- Weather cover round the motor mount and speed controller at a drone's arm tip. It carries no thrust.
- 600 a year in black, plus 300 the same in red.
- Datum: rotor axis at the height of the arm's axis; x outward, z up.
- Arm tube, 35 mm, enters from -x.
- A metal plate, 86 mm across, has its top face at z = 60. Two M3 screws at y = ±39 go down through it.
- Motor base, 59 mm, rises from that plate. Its 88 mm bell turns above z = 65.5.
- Arm clamp inside: x = -38.5 to -18.5, down to z = -21, with a screw head to -22.7.
- A separate floor, 97.6 mm across and 2 mm thick, closes the underside.
- Sun, rain and propeller wash.

With 900 a year from one tool, a mould pays. ASA keeps its colour and toughness in the sun, and since thrust bypasses the pod a 2 mm wall is enough for the cup.

The cup is 91 mm across at the top, to sit under the bell, and swells to about 103 mm at the bottom, so the core draws out downward. Its top lies on the plate and ends at z = 62, 3.5 mm under the turning bell. A 71 mm mouth passes the motor base.

The underside slopes by 12 degrees and is deepest toward the arm. A level cut at the same middle height would leave no room for a floor under the clamp; the slope gives it there and trims the outer side.

A neck, 39.5 mm across over its whole length, reaches 98 mm inward along the arm. Its bore widens from about 35.3 to 36.3 mm toward the tip, as draft for the slide that forms it. Two more slides shape the outside.

The neck is centred on the arm's axis and meets the cup with a 2 mm blend. That leaves about 3 mm at the root, and a wall of 2.1 mm falling to 1.6 mm at the tip. A neck that grew to 42 mm at the root, with a 10 mm blend, would be about 6 mm thick where it meets the 2 mm cup, and would sink and hold voids there.

CAD program (build123d, mm):

```python
"""Black pod."""

import math
from functools import cache
from build123d import *

SKIN = 2  # wall of the cup
CLEAR = {3: 3.4, 4: 4.5}
POD_TOP, POD_SIDE = 62, [(52, -55), (50.4, 6), (45.5, 62)]  # (radius, height) on its side
POD_BOTTOM, POD_SLOPE = -21, 12
NECK_FROM, NECK_TO, NECK_D = -38, -98, 39.5  # even, as a thicker root would sink
NECK_BLEND, NECK_BORE, POD_MOUTH = 2, 35.4, 71
POD_POSTS = [(0, 39), (0, -39)]
LOW = (Align.CENTER, Align.CENTER, Align.MIN)
POD_UNDERSIDE = Plane(Pos(0, 0, POD_BOTTOM) * Rot(0, -POD_SLOPE, 0))


def pod_barrel(inset):
    with BuildPart() as barrel:
        with BuildSketch(Plane.XZ):
            with BuildLine():
                side = ThreePointArc([(r - inset, z - inset * (z == POD_TOP)) for r, z in POD_SIDE])
                Polyline(side @ 1, (0, POD_TOP - inset), (0, POD_SIDE[0][1]), side @ 0)
            make_face()
        revolve(axis=Axis.Z)
    return barrel.part


def neck_bore(beyond=0):
    """The arm's way into the pod, with half a degree of draft toward the neck's tip."""
    length = NECK_FROM - NECK_TO + beyond
    with BuildPart() as bore:
        with Locations(Pos(NECK_FROM, 0, 0) * Rot(0, -90, 0)):
            Cone(NECK_BORE / 2 - 0.15, NECK_BORE / 2 - 0.15 + length * math.tan(math.radians(0.55)), length, align=LOW)
    return bore.part


@cache
def pod_skin():
    with BuildPart() as pod:
        add(pod_barrel(0))
        with Locations(Pos(NECK_FROM, 0, 0) * Rot(0, -90, 0)):
            Cylinder(NECK_D / 2, NECK_FROM - NECK_TO, align=LOW)
        fillet(pod.edges(Select.NEW), NECK_BLEND)
        split(bisect_by=POD_UNDERSIDE)
    return pod.part


with BuildPart() as pod:
    add(pod_skin())
    add(pod_barrel(SKIN), mode=Mode.SUBTRACT)
    add(neck_bore(1), mode=Mode.SUBTRACT)
    with Locations((0, 0, POD_TOP)):
        Hole(POD_MOUTH / 2, SKIN + 1)
        with Locations(POD_POSTS):
            Hole(CLEAR[3] / 2, SKIN + 1)

result = pod.part
```
